This is the fixed body of a robot joint; 500 a year, indoors. Depths run rearward from its front face.

- Front face: a gear brim and bearing ring are clamped here by twelve M4 on a 132 mm circle, midway between twelve M5 threads for the customer's link. Peak torque is 411 N m. A 3 mm pin on the same circle, midway between an M4 and an M5, enters 6 mm and clocks the gear; a 120 × 1.5 mm O ring seals the brim.
- The link lies behind the flange, 142 mm across, and centres on 108.5 mm. All behind must pass that bore.
- Front bearing carrier: 116 mm rim, sunk 1.5, six M3 on 107 mm. Its skirt reaches to 5.7 and seals in the stator's bore with an O ring.
- Stator: 100 mm, from 6.5 to 22.5, leads at its rear.
- Shaft bearing: 58 × 7 mm, from 28.7; a 62 mm plate, 1.9 mm thick, nips it; its four ears, 7 mm wide, take M2.5 on 64.5 mm.
- Brake: 78 mm body at 38, three M3 on 71 mm.
- Cover: seats at 56.5 on a 104 mm spigot, four M3 on 93 mm.
- Two circuit boards: from 58, eight M2.5 on 93 mm. Five 8 mm capacitors hang forward to 42.6, centred 45.5 mm off the axis.

The cover screws on 93 mm lie inside the stator's 100 mm, so the stator has to enter from the front. That puts a bulkhead behind it, 10.5 mm thick, which carries the shaft bearing and the brake.

At 500 a year I turn the body from 6061-T6 bar, mill it from the rear, drill it from both ends and anodise it. Front pilot and stator bore are cut in one chucking, bearing seat and brake pilot in another, so each pair runs true. The shaft runs in the front carrier and in the bearing seat, so the second chucking locates on the stator bore.

The flange is 11 mm thick and gives the M5 more than two diameters of thread. The M4 holes are blind. At a friction of 0.15 each M4 must clamp with 411 / 0.066 / 12 / 0.15 = 3.5 kN. The band that centres the link is 108.5 mm, which leaves 4.25 mm of wall round the stator.

The bearing seat is 6.85 mm deep, so the 7 mm ring stands 0.15 proud for its plate to nip. Twelve gaps, 10 mm wide, leave ribs for the screws. They start at 32, inside the bulkhead, and leave as little as 3 mm of it ahead of them. The gaps take capacitors and leads, and two of them go on through the bulkhead to the stator.

CAD program (CadQuery, mm):

```python
"""Motor housing, built about z, which runs rearward from its front face.

Z_ sizes are stations from the joint's output face, which lies Z_HOUSING = 47 ahead of that front face.
"""

import math
import cadquery as cq

FIT = 0.03                # play of spigots and sliding seats (H7/g6)
EDGE, LEAD = 0.3, 0.5     # broken edge, lead-in chamfer
CLEAR = {2: 2.2, 2.5: 2.7, 3: 3.4, 4: 4.5, 5: 5.5}       # clearance holes
PITCH = {2: 0.4, 2.5: 0.45, 3: 0.5, 4: 0.7, 5: 0.8}
SEAT_PLAY = 0.01
DOWEL_D = 3
FLANGE_D = 142
BARREL_D = 108
REGISTER_D, REGISTER_L = 108.5, 11.5     # the band next to the flange, on which the host's link centres
PLATE_T = 6
SPLINE_T = 12.5
RACE_W = 24
BRIM_T = 3.5
FLANGE_T = 11
HOUSING_L = 56.5
Z_INNER = PLATE_T + SPLINE_T
Z_RACE = Z_INNER + 1
Z_BRIM = Z_RACE + RACE_W
Z_HOUSING = Z_BRIM + BRIM_T
FLANGE_R = 66
RIB_R = 46.5
BRAKE_R = 35.5
MOUNT_HOLES = (FLANGE_R, 12, -15)        # fixed face of a size 32 hat gear: 12 x M5 on PCD 132
GEAR_SCREWS = (FLANGE_R, 12, 0)
GEAR_DOWEL = (FLANGE_R, 1, 97.5)
FRONT_SCREWS = (53.5, 6, 15)
CLAMP_SCREWS = (32.25, 4, 50)
BRAKE_SCREWS = (BRAKE_R, 3, 5)
COVER_SCREWS = (RIB_R, 4, -10)
ENCODER_SCREWS = (RIB_R, 4, COVER_SCREWS[2] + 30)
DRIVE_SCREWS = (RIB_R, 4, COVER_SCREWS[2] + 60)
RIB_GAPS = (45.5, 12, COVER_SCREWS[2] + 15)
BRIM_BORE = 116
GEAR_DOWEL_DEPTH = 6
BRIM_GROOVE = (119.8, 124, 1.15)
REAR_BEARING = (45, 58, 7)
REAR_SEAT_D = REAR_BEARING[1] + SEAT_PLAY
Z_REAR_BEARING = 75.7
FRONT_SUNK = 1.5
Z_SNAP = Z_REAR_BEARING + REAR_BEARING[2]
Z_BULKHEAD, BULKHEAD_BORE, BULKHEAD_T = 74.5, 54, 10.5
LEAD_TROUGH = (78, 96, 1.5)                                    # clear of the stator's lead ring: inside, outside, depth
CLAMP_D = 62
CLAMP_EAR_D = 7
CLAMP_ROOM = 0.6
CLAMP_NIP = 0.15                                               # the ring stands proud of its seat, also when it is 0.12 narrow
Z_STACK = 53.5
STACK_L = 16
STATOR_D = 100
STATOR_STOP_D = 97
Z_BRAKE, BRAKE_PILOT_L = Z_BULKHEAD + BULKHEAD_T, 2.5
BRAKE_D = 78
SPIGOT_D, SPIGOT_L, REAR_ROOM_D = 104, 1.5, 86
GAP_W, GAP_ARC, GAP_FLOOR = 10, 9, 3                           # gaps between the ribs
TAPPED = {GEAR_SCREWS: (4, 8.5, 9.7), FRONT_SCREWS: (3, 6, 7), COVER_SCREWS: (3, 7, 8.5),
          ENCODER_SCREWS: (2.5, 7, 8.5), DRIVE_SCREWS: (2.5, 7, 8.5)}     # blind holes: thread, its depth, drilled depth
MOTOR_WAY = 305
THERMISTOR_WAY = 335


def polar(r, angle):
    return r * math.cos(math.radians(angle)), r * math.sin(math.radians(angle))


def angles(circle):
    return [circle[2] + 360 * k / circle[1] for k in range(circle[1])]


def spots(circle):
    return [polar(circle[0], a) for a in angles(circle)]


def on_rear(body, circle, z):
    """Places for holes that are drilled from the rear into the body's face at z."""
    return body.copyWorkplane(cq.Workplane("XY", origin=(0, 0, z))).pushPoints(spots(circle))


def on_front(body, circle, z=0):
    """Places for holes that are drilled from the front; this plane's y runs along -y."""
    plane = cq.Plane(origin=(0, 0, z), xDir=(1, 0, 0), normal=(0, 0, -1))
    return body.copyWorkplane(cq.Workplane(plane)).pushPoints([(x, -y) for x, y in spots(circle)])


def turned(profile):
    """A turned piece from the corners (diameter, z[, chamfer[, radius]]) of its half section."""
    outline = cq.Workplane("XZ")
    for k, (d, z, *edge) in enumerate(profile):
        here, size = cq.Vector(d / 2, z), max(edge, default=0)
        back, on = ((cq.Vector(p[0] / 2, p[1]) - here).normalized() for p in (profile[k - 1], profile[(k + 1) % len(profile)]))
        a, b = here + back * size, here + on * size
        outline = outline.lineTo(a.x, a.y) if k else outline.moveTo(a.x, a.y)
        if len(edge) > 1:
            outline = outline.tangentArcPoint((b.x, b.y), relative=False)
        elif size:
            outline = outline.lineTo(b.x, b.y)
    return outline.close().revolve(360, (0, 0), (0, 1))


def annulus(bore, outside, depth, z=0):
    return cq.Workplane("XY", origin=(0, 0, z)).circle(outside / 2).circle(bore / 2).extrude(depth)


def rib_gap(angle, z):
    inner, outer = RIB_GAPS[0] - GAP_W / 2, RIB_GAPS[0] + GAP_W / 2
    start, end = angle - GAP_ARC / 2, angle + GAP_ARC / 2
    return (
        cq.Workplane("XY", origin=(0, 0, z))
        .moveTo(*polar(inner, start))
        .threePointArc(polar(inner, angle), polar(inner, end))
        .tangentArcPoint(polar(outer, end), relative=False)
        .threePointArc(polar(outer, angle), polar(outer, start))
        .tangentArcPoint(polar(inner, start), relative=False)
        .close()
        .extrude(RIB_TOP - z)
    )


BULKHEAD = Z_BULKHEAD - Z_HOUSING
STATOR_STOP = Z_STACK + STACK_L - Z_HOUSING
RIB_TOP = HOUSING_L + SPIGOT_L
BEARING_STOP, CLAMP_FLOOR, BRAKE_FLOOR = Z_REAR_BEARING - Z_HOUSING, Z_SNAP - CLAMP_NIP - Z_HOUSING, Z_BRAKE - Z_HOUSING
HOUSING_PROFILE = [
    (BRIM_BORE, 0, EDGE), (FLANGE_D, 0, EDGE), (FLANGE_D, FLANGE_T, EDGE), (REGISTER_D, FLANGE_T, 0, 0.5),
    (REGISTER_D, FLANGE_T + REGISTER_L - (REGISTER_D - BARREL_D) / 2), (BARREL_D, FLANGE_T + REGISTER_L),
    (BARREL_D, HOUSING_L, 0.15), (SPIGOT_D - FIT, HOUSING_L), (SPIGOT_D - FIT, RIB_TOP, EDGE), (REAR_ROOM_D, RIB_TOP, EDGE),
    (REAR_ROOM_D, BRAKE_FLOOR + BRAKE_PILOT_L), (BRAKE_D + 2 * FIT, BRAKE_FLOOR + BRAKE_PILOT_L, LEAD), (BRAKE_D + 2 * FIT, BRAKE_FLOOR),
    (CLAMP_D + CLAMP_ROOM, BRAKE_FLOOR, EDGE), (CLAMP_D + CLAMP_ROOM, CLAMP_FLOOR), (REAR_SEAT_D, CLAMP_FLOOR, LEAD),
    (REAR_SEAT_D, BEARING_STOP), (BULKHEAD_BORE, BEARING_STOP), (BULKHEAD_BORE, BULKHEAD, EDGE), (STATOR_STOP_D, BULKHEAD),
    (STATOR_STOP_D, STATOR_STOP, EDGE), (STATOR_D, STATOR_STOP), (STATOR_D, FRONT_SUNK, LEAD), (BRIM_BORE, FRONT_SUNK)]

# pockets for the clamp plate's ears
ears = (
    cq.Workplane("XY", origin=(0, 0, CLAMP_FLOOR))
    .polarArray(CLAMP_SCREWS[0] - CLAMP_EAR_D / 2, CLAMP_SCREWS[2], 360, CLAMP_SCREWS[1])
    .slot2D(2 * CLAMP_EAR_D + CLAMP_ROOM, CLAMP_EAR_D + CLAMP_ROOM)
    .extrude(BRAKE_FLOOR - CLAMP_FLOOR)
)

housing = (
    turned(HOUSING_PROFILE)
    .cut(annulus(*BRIM_GROOVE))
    .cut(annulus(*LEAD_TROUGH, BULKHEAD))
    .cut(ears)
)
for angle in angles(RIB_GAPS):     # two gaps go on through the bulkhead, for the stator's leads
    floor = BULKHEAD + (-0.5 if angle in (MOTOR_WAY, THERMISTOR_WAY) else LEAD_TROUGH[2] + GAP_FLOOR)
    housing = housing.cut(rib_gap(angle, floor))
for circle, thread in ((CLAMP_SCREWS, 2.5), (BRAKE_SCREWS, 3)):
    housing = on_front(housing, circle, BULKHEAD).hole(thread, BULKHEAD_T)
housing = on_rear(housing, MOUNT_HOLES, FLANGE_T).cskHole(5, CLEAR[5], 90, FLANGE_T)
for circle, (thread, depth, drilled) in TAPPED.items():
    front = {GEAR_SCREWS: 0, FRONT_SCREWS: FRONT_SUNK}
    places = on_front(housing, circle, front[circle]) if circle in front else on_rear(housing, circle, RIB_TOP)
    housing = places.cboreHole(thread - PITCH[thread], thread, depth, drilled)
housing = on_front(housing, GEAR_DOWEL).cboreHole(DOWEL_D - 0.2, DOWEL_D, GEAR_DOWEL_DEPTH, GEAR_DOWEL_DEPTH + 1)

result = housing
```
